This disc presses a wafer carrier on a polishing pad. 160 a year; alkaline silica slurry, pH 11. Datum: spindle axis, z = 0 where a glued 1 mm rubber facing (radius 45 to 136) starts downward.

- Load 1.9 kN down, 950 N sideways.
- Carrier: spigot 276 up to z = -1; rim 305, z = -18 to -13. Thumbs must reach the rim at two places to turn it.
- It hangs on three pressed 4 × 16 pins at 60, 180 and 300°, z = -9, tips at radius 135. An M6 × 14 ball plunger at 0°, z = -5.5, faces inward at radius 138.3.
- Swivel bearing: outer ring 47 × 18, centre at z = 21. A 34 washer below it reaches z = 5.5 and leans 2°.
- On top, at z = 30: a 104 retaining plate with four M6 threads at radius 35 (45, 135, 225, 315°), and a 170 splash collar with three M5 at radius 76 (0, 120, 240°).
- Two 10 mm drive pins at radius 42, at 0 and 180°, reach down to z = 29.

Slurry and a precise bearing seat call for 316 stainless steel, turned from a sawn slice in two chuckings and passivated.

A hanging rim, bored 276.6 mm, takes the pad's drag from the carrier's spigot with 0.3 mm radial play. It stops 0.5 mm above the carrier's shoulder, so the load passes through the rubber. The rim is 14.2 mm thick, which gives the bayonet pins 12.7 mm of seat. Their bores are reamed 4 H7: at 3.97 mm they would be 0.034 to 0.042 mm under an m6 pin, which would seize in the soft 316 before it is home. In H7 the pin is anything from 0.012 mm tight to 0.008 mm loose, so it is set in retaining compound. Two rounded notches bare the carrier's edge for the thumbs.

The plate is 10 mm thick. Outside the 170 mm boss it overhangs 51 mm under the facing's mean 0.037 MPa, which bends it with less than 10 MPa even when the drag makes the load uneven.

The bearing rests on a 3.5 mm shoulder, at 4 MPa. Below it a 40 mm recess leaves the washer room to lean, and a closed 4 mm floor keeps slurry out. The retaining plate's screws enter from below, with sunk heads that clear the carrier. Two 12 mm pockets clear the drive pins.

The part in CadQuery (millimetres):

```python
"""Pressure disc."""

import cadquery as cq

HOUSING_D = 170
BOSS_TOP = 1180
RETAINER_SCREW_R = 35
DISC_SCREW_SINK = 11
DRIVE_PIN_R = 42
COLLAR_SCREW_R = 76
DISC_Z, DISC_T, FACING_T = 1150, 10, 1
CARRIER_D, CARRIER_T, CARRIER_SPIGOT, CARRIER_RIM = 305, 17, 276, 5
CARRIER_Z = DISC_Z - FACING_T - CARRIER_T
PLUNGER_Z, PLUNGER_R = 1144.5, CARRIER_SPIGOT / 2 + 0.3
BAYONET_ANGLES = (60, 180, 300)
BAYONET_PIN = (4, 16)
BAYONET_Z = CARRIER_Z + 9
THUMB_NOTCH_R, THUMB_NOTCH_DEPTH = 16, 11
CLEAR = {4: 4.5, 5: 5.5, 6: 6.6, 8: 9, 10: 11, 12: 13.5, 16: 17.5}


def radial_bore(diameter, height, angle=0):
    """A bore through the ridge, outward from the axis at the given angle."""
    return (
        cq.Workplane("YZ", origin=(PLUNGER_R - 1, 0, height))
        .circle(diameter / 2)
        .extrude(16)
        .rotate((0, 0, 0), (0, 0, 1), angle)
    )


boss, ridge = BOSS_TOP - DISC_Z, CARRIER_Z + CARRIER_RIM + 0.5 - DISC_Z
underside = cq.Workplane("XY")
top = cq.Workplane("XY", origin=(0, 0, boss))

disc = (
    cq.Workplane("XZ")
    .polyline([
        (0, 0), (PLUNGER_R, 0), (PLUNGER_R, ridge + 1), (PLUNGER_R + 1, ridge), (CARRIER_D / 2, ridge), (CARRIER_D / 2, DISC_T - 1),
        (CARRIER_D / 2 - 1, DISC_T), (HOUSING_D / 2, DISC_T), (HOUSING_D / 2, boss), (23.5, boss), (23.5, boss - 18), (20, boss - 18), (20, 4), (0, 4),
    ])
    .close()
    .revolve(360, (0, 0, 0), (0, 1, 0))
)

disc = (
    disc.copyWorkplane(top)
    .polarArray(RETAINER_SCREW_R, 45, 360, 4)
    .hole(CLEAR[6], boss)
    .copyWorkplane(underside)
    .polarArray(RETAINER_SCREW_R, 45, 360, 4)
    .circle(11 / 2)
    .cutBlind(DISC_SCREW_SINK)
    .copyWorkplane(top)
    .polarArray(DRIVE_PIN_R, 0, 360, 2)
    .hole(12, 6)
    .copyWorkplane(top)
    .polarArray(COLLAR_SCREW_R, 0, 360, 3)
    .hole(5, 12)
)

# they bare the carrier's rim, by which it is turned
thumb_notches = (
    cq.Workplane("XY", origin=(0, 0, ridge))
    .polarArray(CARRIER_D / 2 - THUMB_NOTCH_DEPTH + THUMB_NOTCH_R, 90, 360, 2)
    .circle(THUMB_NOTCH_R)
    .extrude(DISC_T - ridge)
)
disc = disc.cut(thumb_notches)

for angle in BAYONET_ANGLES:
    disc = disc.cut(radial_bore(BAYONET_PIN[0], BAYONET_Z - DISC_Z, angle))  # reamed H7; the m6 pins are set in retaining compound
disc = disc.cut(radial_bore(6, PLUNGER_Z - DISC_Z))  # M6 for the ball plunger

result = disc
```
